- Side wall of an open bracket that carries a vibrating parts feeder in front of a machine.
- Datum: the front face of the bracket's upright rear plate, and the underside of its floor plate.
- The rear plate is 80 mm high, and its lower edge is level with the floor plate's underside. The cheek stands square to it and must be joined to it rigidly.
- The floor plate is 10 mm thick and reaches 350 mm forward. Its side edge has M5 threads at 15, 145 and 275 mm, 5 mm up.
- Two cheeks share 50 kg, centred 175 mm forward, with continuous vibration through rubber feet.
- People pass the free front end.
- Indoor workshop; 240 a year.

The cheek is a short cantilever that stops the floor from nodding under the feeder. I cut it from 10 mm S235 plate, which welds well to the rear plate.

At its root it is 85 mm high, but it meets the rear plate over only 80 mm. Half the load is 250 N on a 175 mm lever, or 43,800 N mm. Divided by 10 × 80² / 6 = 10,700 mm³, that is about 4.1 MPa. Such a low stress suits a welded joint that is always shaken.

The lower edge lies 5 mm below the floor plate. Without that, the three 5.5 mm screw holes would have only about 2 mm of metal beneath them; now they have 7 mm. The cheek runs the floor's full 350 mm. Its top slopes down toward the front, where the moment vanishes, and the upper corner is cut back so that it doesn't catch people passing. The cut alone would leave a sharp corner of 126° at its front end, and the lower front corner would be a square point 5 mm below the floor plate. Either could hurt someone passing, so both ends of the cut are rounded to 20 mm, and the lower corner to 5 mm. That lower curve ends level with the floor plate's underside, so the cheek still covers the floor's own square corner.

The model, in CadQuery:

```python
"""Tray cheek, drawn flat. X runs back toward the rear plate, whose front face lies at x = -10; Y runs up, with the floor plate's underside at y = 880."""

import cadquery as cq

CLEAR = {3: 3.4, 4: 4.5, 5: 5.5, 6: 6.6, 8: 9.0, 10: 11.0, 12: 13.5}
TRAY_OUT = 360
TRAY_Z = (880, 960)
TRAY_PLATE = 10
CHEEK_SCREW_Y = (-285, -155, -25)


low, high = TRAY_Z
cheek = (
    cq.Workplane("XY")
    .polyline([
        (-TRAY_PLATE, low - 5),
        (-TRAY_PLATE, high),
        (25 - TRAY_OUT, high - 12),
        (-TRAY_OUT, high - 30),
        (-TRAY_OUT, low - 5),
    ])
    .close()
    .extrude(TRAY_PLATE)
)
cheek = (
    cheek.edges("|Z")
    .edges(cq.selectors.BoxSelector((-TRAY_OUT - 1, high - 31, -1), (26 - TRAY_OUT, high - 11, TRAY_PLATE + 1)))
    .fillet(20)
)
cheek = (
    cheek.edges("|Z")
    .edges(cq.selectors.NearestToPointSelector((-TRAY_OUT, low - 5, TRAY_PLATE / 2)))
    .fillet(5)
)
cheek = (
    cheek.faces(">Z")
    .workplane(origin=(0, 0, 0))
    .pushPoints([(y, low + TRAY_PLATE / 2) for y in CHEEK_SCREW_Y])
    .hole(CLEAR[5])
)

result = cheek
```
